Cabin-side face of a glazed air shower door, bonded to a honeycomb core. Datum: the middle of the leaf's bottom edge.

- The outer skin is a tray that measures 710 × 1,919 mm inside. This part closes it, with a 0.5 mm glue line all round.
- A glass unit, 470 × 1,298 mm with 62 mm corner radii, its middle at height 1,153, goes in through this face after bonding. The rubber that holds it is made for 1 mm sheet.
- M8 handle bolts at x = 296, heights 822.5 and 1,097.5.
- A lock's armature at x = 200, height 1,885: one M6 screw, and a 4 mm guide pin 50 mm to each side that must move freely. It pulls with up to 1,800 N on a 130 × 33 mm plate glued behind this skin.
- Wiped with isopropanol. 400 a year.

Because the glazing rubber grips 1 mm sheet, the skin is 1 mm: DC01, laser cut, folded and powder coated, with its bond faces masked so that the glue holds on steel.

It is a shallow tray of 709 × 1,918 mm, which leaves the 0.5 mm glue line on every side. Flanges 12 mm deep give the glue a lap loaded in shear; a flat sheet would have only its edge. The folds leave a notch 4.3 mm square in each corner of the face; open to the core, it would let in isopropanol and dirt. All four are therefore filled flush with silicone once the leaf is bonded, down to the flanges' corner 4.3 mm below the face, so that the plug grips behind the sheet. The silicone is neutral-cure, because the acid from an acetoxy grade would rust the bare bond faces. The model shows the sheet alone, without it.

The window opening is 476 × 1,304 mm with 65 mm corners, 3 mm larger than the glass all round, so that a unit can be changed on the finished leaf. Handle holes are 9 mm. Armature screw and guide pins each get 6.6 mm, which leaves the pins free. The backing plate spreads the lock's pull to 1,800 / (130 × 33) = 0.42 MPa on the sheet. That is only the mean pressure: the plate pulls the sheet away from the core, which is cut out round the plate and on up to the leaf's top. Glue joins sheet and core only beside and below the plate, and if the flange above takes no share, it has to hold about 1,800 / (130 + 2 × 33) = 9.2 N on each millimetre of those three edges, in peel. Its strength there is not proven; a bonded leaf must hold 1,800 N at the armature before the series is made.

The model, in CadQuery:

```python
"""Inner door skin, placed as in the cabin.

x counts from the middle of the leaf, y from its outer face toward the cabin, and z from the underside
of the cabin's base, which lies 55 mm below the leaf's bottom edge.
"""

import cadquery as cq

SIDES = (-1, 1)
WIDTH = 1240
WALL = 225  # thickness of a side cabinet
PASSAGE = WIDTH - 2 * WALL
CEILING_Z = 2015
LONG_RADIUS = 3  # inside the bends that the long brake makes
CORNER_GAP = 0.3  # between the bends of two flanges
CLEAR = {3: 3.4, 4: 4.5, 5: 5.5, 6: 6.6, 8: 9, 10: 11, 16: 17.5}  # ISO 273 medium
FRAME_W = 35
DOORWAY, HEAD_Z = PASSAGE - 2 * FRAME_W, CEILING_Z - FRAME_W
DOOR_GAP = 4
LEAF_W, LEAF_LOW, LEAF_TOP = DOORWAY - 2 * DOOR_GAP, 55, HEAD_Z - DOOR_GAP
LEAF_H, LEAF_Z = LEAF_TOP - LEAF_LOW, (LEAF_TOP + LEAF_LOW) / 2
LEAF_T, LEAF_SKIN, LEAF_LAP = 40, 1, 12
LEAF_GLUE = 0.5  # polyurethane bond line all round the inner tray
WINDOW_W, WINDOW_H, WINDOW_R, WINDOW_Z = 470, 1298, 62, 1208
GLAZING_PLAY = 3
HANDLE_X = 296
HANDLE_Z = 1015
HANDLE_CENTRES = 275
LOCK_X, LOCK_Z = 200, 1940
GUIDE_PIN_PITCH = 100

HANDLE_FEET = [(HANDLE_X, HANDLE_Z + side * HANDLE_CENTRES / 2) for side in SIDES]
ARMATURE_SEAT = (LOCK_X, LOCK_Z)
GUIDE_PINS = [(LOCK_X + side * GUIDE_PIN_PITCH / 2, LOCK_Z) for side in SIDES]


def channel(width, legs, t, radius, run):
    """A U along y with its back on z = 0 and its legs down."""
    base = cq.Workplane("XY", origin=(0, 0, -legs))
    outer = base.box(width, run, legs, centered=(True, True, False)).edges("|Y and >Z").fillet(radius + t)
    inner = base.box(width - 2 * t, run, legs - t, centered=(True, True, False)).edges("|Y and >Z").fillet(radius)
    return outer.cut(inner)


def window(inset):
    """The window's opening, so far inside the edge of the glass; a negative inset makes it larger than the glass."""
    return (
        cq.Workplane("XZ", origin=(0, LEAF_T, WINDOW_Z))
        .rect(WINDOW_W - 2 * inset, WINDOW_H - 2 * inset)
        .extrude(5, both=True)
        .edges("|Y")
        .fillet(WINDOW_R - inset)
    )


def holes(places, diameter, reach=5):
    """Holes through what lies within reach of the leaf's inner face."""
    return cq.Workplane("XZ", origin=(0, LEAF_T, 0)).pushPoints(places).circle(diameter / 2).extrude(reach, both=True)


def tray(length, width, depth, t, radius):
    """A panel with its face on z = 0 and four flanges folded down, which meet at the corners below the reliefs."""
    relief = radius + t + CORNER_GAP  # the notches are filled with neutral-cure silicone once the leaf is bonded
    base = cq.Workplane("XY", origin=(0, 0, -depth))
    sides = base.rarray(length - t, 1, 2, 1).rect(t, width - 2 * t - CORNER_GAP).extrude(depth - relief)
    ends = base.rarray(1, width - t, 1, 2).rect(length - 2 * t - CORNER_GAP, t).extrude(depth - relief)
    return (
        channel(length, depth, t, radius, width - 2 * relief)
        .union(channel(width, depth, t, radius, length - 2 * relief).rotate((0, 0, 0), (0, 0, 1), 90))
        .union(sides)
        .union(ends)
    )


less = 2 * (LEAF_SKIN + LEAF_GLUE)
skin = (
    tray(LEAF_W - less, LEAF_H - less, LEAF_LAP, LEAF_SKIN, LONG_RADIUS)
    .rotate((0, 0, 0), (1, 0, 0), -90)
    .translate((0, LEAF_T, LEAF_Z))
    .cut(window(-GLAZING_PLAY))
    .cut(holes(HANDLE_FEET, CLEAR[8]))
    .cut(holes([ARMATURE_SEAT, *GUIDE_PINS], CLEAR[6]))
)

result = skin
```
